A keyed motor shaft, 24 x 50 mm with an 8 mm key, has to drive a small gear pinion through this part at 1,400 rpm and 7.7 Nm, in both directions. Taking the motor face as zero, it runs in a 40 x 68 x 15 mm ball bearing at 14 to 29 mm and a 25 x 52 x 15 mm one at 97 to 112 mm, both kept on by DIN 471 circlips, and in a 24 mm lip seal at 117 to 124 mm with oil beyond. The pinion has a 12.03 mm shank, 22 mm long, its teeth start at 135.5 mm, and they push sideways with 1.2 kN at 145.5 mm. Volume is 4,000 a year.

The socket sets the large end. With a 24.02 mm bore and a keyway 3.3 mm deep, the corners reach 15.8 mm radius, which leaves 4.2 mm of wall under the 40 mm bearing. The socket ends at 57 mm, 7 mm past the motor shaft, and a 32 mm relief there gives the blind keyway's tool somewhere to end.

I turn it from tempered 42CrMo4, harden the seal track against lip wear and grind the seats. A 45 mm collar and a 31 mm step locate the two bearings.

The pinion goes into a 12 mm hole, 23 mm deep, leaving 6 mm of wall to grip the forced shank. At the front circlip groove the bending is 1.2 kN x 33.5 mm / 1,255 mm³ = 32 MPa, which is low for this steel.

CAD program (CadQuery, mm):

```python
"""Input shaft."""

from math import radians, tan
import cadquery as cq

K6 = 0.01
G7 = 0.02
LEAD_ANGLE, BORE_LEAD, SHAFT_LEAD = 30, 1.2, 3.2  # lead-ins for seals and bearings, DIN 3760
SOCKET_BEARING = (40, 68, 15)
NOSE_BEARING = (25, 52, 15)
IN_SEAL = (24, 40, 7)
SOCKET_CLIP, NOSE_CLIP = (37.5, 46, 1.75), (23.9, 30, 1.2)  # DIN 471: 40, 25
CLIP_PLAY = 0.1
DRILL_PAST = 3  # drilled depth beyond a thread or a reamed seat
SHANK_D = 12
SHANK_L = 22
SOCKET_D, SOCKET_KEY, SOCKET_Z, CHIP_ROOM = 24 + G7, (8, 3.3), (4, 57), (32, 52, 57)  # IEC 90 shaft 24 x 50, DIN 6885
NOSE_Z = 124
SOCKET_BEARING_Z, NOSE_BEARING_Z, IN_SEAL_Z = 14, 97, NOSE_Z - IN_SEAL[2]  # the seal enters from the nose
COLLAR_Z, NOSE_CLIP_Z = SOCKET_BEARING_Z + SOCKET_BEARING[2], NOSE_BEARING_Z + NOSE_BEARING[2]
INPUT_END, IN_TRACK_Z, SHANK_MOUTH = 135.5, IN_SEAL_Z - 1, 13.5
INPUT_STEPS = [(SOCKET_BEARING[0] + K6, SOCKET_Z[0], COLLAR_Z), (45, COLLAR_Z, 34), (40, 34, 62), (31, 62, NOSE_BEARING_Z),
               (NOSE_BEARING[0] + K6, NOSE_BEARING_Z, IN_TRACK_Z), (IN_SEAL[0], IN_TRACK_Z, INPUT_END)]
INPUT_GROOVES = [(SOCKET_CLIP[0], SOCKET_BEARING_Z - SOCKET_CLIP[2], SOCKET_BEARING_Z + CLIP_PLAY),
                 (NOSE_CLIP[0], NOSE_CLIP_Z - CLIP_PLAY, NOSE_CLIP_Z + NOSE_CLIP[2])]


def contour(steps, edge=0.5, bore=False, leads=()):
    """(r, z) along steps of (diameter, from, to), with a chamfer on each edge that stands out, and lead-ins at the ends 0 or -1."""
    way, points = -1 if bore else 1, []
    for i, (d, z0, z1) in enumerate(steps):
        a, b = (min(edge, max(way * (d - steps[k][0]) / 2, 0)) if 0 <= k < len(steps) else edge for k in (i - 1, i + 1))
        points += [(d / 2 - way * a, z0), (d / 2, z0 + a), (d / 2, z1 - b), (d / 2 - way * b, z1)]
    for end in leads:
        inward, lead = -1 if end else 1, BORE_LEAD if bore else SHAFT_LEAD
        r, z = steps[end][0] / 2, points[end][1]
        points[end], points[end + inward] = (r - way * lead * tan(radians(LEAD_ANGLE)), z), (r, z + inward * lead)
    return list(dict.fromkeys(points))


def turned(points):
    """The solid between a contour and the Z axis."""
    return (
        cq.Workplane("XZ")
        .polyline([(0, points[0][1]), *points, (0, points[-1][1])])
        .close()
        .revolve(360, (0, 0, 0), (0, 1, 0))
    )


def ring(bore, outside, width, z=0):
    return cq.Workplane("XY", origin=(0, 0, z)).circle(outside / 2).circle(bore / 2).extrude(width)


def stepped_shaft(steps, grooves, leads=()):
    shaft = turned(contour(steps, leads=leads))
    for d, z0, z1 in grooves:
        shaft = shaft.cut(ring(d, d + 4, z1 - z0, z0))
    return shaft


def blind_hole(d, core, depth):
    """A tapped or reamed hole down from z = 0, with its drilled run-on."""
    return turned([(core / 2, -depth - DRILL_PAST), (core / 2, -depth), (d / 2, -depth), (d / 2, 0)])


def centre_hole(d):
    return cq.Workplane(
        obj=cq.Solid.makeCone(d / 2, 0, d / 2 / tan(radians(30)), cq.Vector(0, 0, 0), cq.Vector(0, 0, -1))
    )


def keyway(bore, size, z0, z1):
    """A hub's keyway, on the +X side."""
    return cq.Workplane("XY", origin=(0, 0, z0)).box(
        bore / 2 + size[1], size[0], z1 - z0, centered=(False, True, False)
    )


result = (
    stepped_shaft(INPUT_STEPS, INPUT_GROOVES, leads=[-1])
    .cut(turned(contour([(SOCKET_D, *SOCKET_Z)], bore=True)))
    .cut(turned(contour([CHIP_ROOM], 0)))
    .cut(keyway(SOCKET_D, SOCKET_KEY, SOCKET_Z[0], CHIP_ROOM[1]))
    .cut(blind_hole(SHANK_D, SHANK_D - 0.2, SHANK_L + 1).translate((0, 0, INPUT_END)))
    .cut(centre_hole(SHANK_MOUTH).translate((0, 0, INPUT_END)))
)
```
